This part closes the hole where a waterjet leaves the hull, and carries a tray under the jet. Datum: shaft centreline, x to starboard, y up.

- The pump's flange passes through it: 292 mm across, with a 4 mm O-ring in a groove of 286 mm. It must be sealed here and stay free to slide lengthwise.
- The hull wall has a 302 mm hole and fourteen M10 threads at x = ±45, ±128, ±205, ±205, ±190, ±140, ±45 and y = -170, -160, -130, -40, 50, 235, 240. Being welded, it may lie 3 mm off the pump's axis. A 3 mm EPDM gasket seals the plate to it.
- Two rod glands M30 × 1.5 screw in at (153, 125) and (-120, 125).
- The tray, 490 mm wide and 70 mm high, is welded on behind with its underside at y = -201. Two 6 mm knees at x = ±171, welded to tray and plate, reach up to y = 20. Take a 5 kN slam from below, 435 mm aft.
- It also carries two zinc discs, 60 mm across, on M10 screws.
- Sea water; 30 a year.

Pump and hull won't line up, so the plate follows the pump and floats on the hull. Its bore is 292.4 mm, 0.2 mm clear of the flange all round, which squeezes the O-ring from 4 to 3.2 mm. The bolt holes are 16 mm for M10, giving the 3 mm of float, and need wide washers.

The blank is laser-cut from 12 mm 5052-H32, which welds to the tray. Welding would pull a finished bore out of round, so the bore is milled afterwards, with a 1.5 mm lead-in that spares the O-ring.

The foot is 520 mm wide to take the tray, and the sides lean in to 330 mm at the top. A slam on the tray pulls the foot off the wall. The strips beside the bore are too weak to let the plate lean on its top edge, so it bears on the wall where the knees end: 2.2 kN·m over about 0.17 m, shared by the six lowest bolts, is a little over 2 kN each, which is light work for M10.

Between the bore and the port gland 11 to 12 mm remains, the narrowest web. The zincs' holes are tapped above the bore.

The model, in OpenSCAD:

```openscad
// Jet transom plate. Its bore is milled and led in for the transom seal.

$fn = 96;
eps = 0.01;

SHELL = 6;
THICK = 12;
HEAVY = 15;
PAD_Z = 45;
SHAFT_Z = 240;  // the shaft's height above the keel
PUMP_FLANGE = 292;
ARM_X = 145;
TILLER = 120;
ROD_Y = 125;
ROD_FLAT = 7;
JET_PLATE_LOW = 260;
JET_PLATE_HIGH = 165;
JET_PLATE_TOP = 265;
JET_PLATE_BOLTS = [[45, -170], [128, -160], [205, -130], [205, -40], [190, 50], [140, 235], [45, 240]];
JET_FLOAT = 3;
JET_PLATE_ANODES = [[85, 192], [-70, 192]];
TRAY_H = 70;
PAD_UNDER = PAD_Z - SHELL;
KEEL_Y = PAD_UNDER - SHAFT_Z;
BUCKET_ROD_X = ARM_X + HEAVY - ROD_FLAT;
STEER_ROD_X = -TILLER;

GLAND_THREAD = 30;
JET_BORE = PUMP_FLANGE + 0.4;
JET_BORE_LEAD = 1.5;
JET_BORE_FN = 360;
JET_PLATE_CORNER = 35;

// Starboard points, closed by their mirror images.
function both_sides(points) = concat(
    points,
    [for (i = [len(points) - 1 : -1 : 0]) if (points[i][0] != 0) [-points[i][0], points[i][1]]]
);

// Round holes in the outline.
module holes(points, d) {
    for (p = points)
        translate(p) circle(d = d);
}

// Holes down through the plate.
module bores(points, d, depth) {
    for (p = points)
        translate([p[0], p[1], -eps]) cylinder(d = d, h = depth + 2 * eps);
}

module jet_plate_outline(half, bore, gland, bolt) {
    low = [[half, KEEL_Y], [half, KEEL_Y + TRAY_H + 6]];
    difference() {
        // only the top corners are rounded
        hull() {
            offset(r = JET_PLATE_CORNER) offset(delta = -JET_PLATE_CORNER)
                polygon(both_sides(concat(low, [[JET_PLATE_HIGH, JET_PLATE_TOP]])));
            polygon(both_sides(low));
        }
        holes([[0, 0]], bore, $fn = JET_BORE_FN);
        holes([for (x = [BUCKET_ROD_X, STEER_ROD_X]) [x, ROD_Y]], gland);
        holes(both_sides(JET_PLATE_BOLTS), bolt);
    }
}

module jet_plate_blank(bore) {
    difference() {
        linear_extrude(THICK)
            jet_plate_outline(JET_PLATE_LOW, bore, GLAND_THREAD, 10 + 2 * JET_FLOAT);
        bores(JET_PLATE_ANODES, 10, THICK);
    }
}

difference() {
    jet_plate_blank(JET_BORE);
    translate([0, 0, -eps])
        cylinder(
            r1 = JET_BORE / 2 + JET_BORE_LEAD + eps,
            r2 = JET_BORE / 2 - eps,
            h = JET_BORE_LEAD + 2 * eps,
            $fn = JET_BORE_FN
        );
}
```
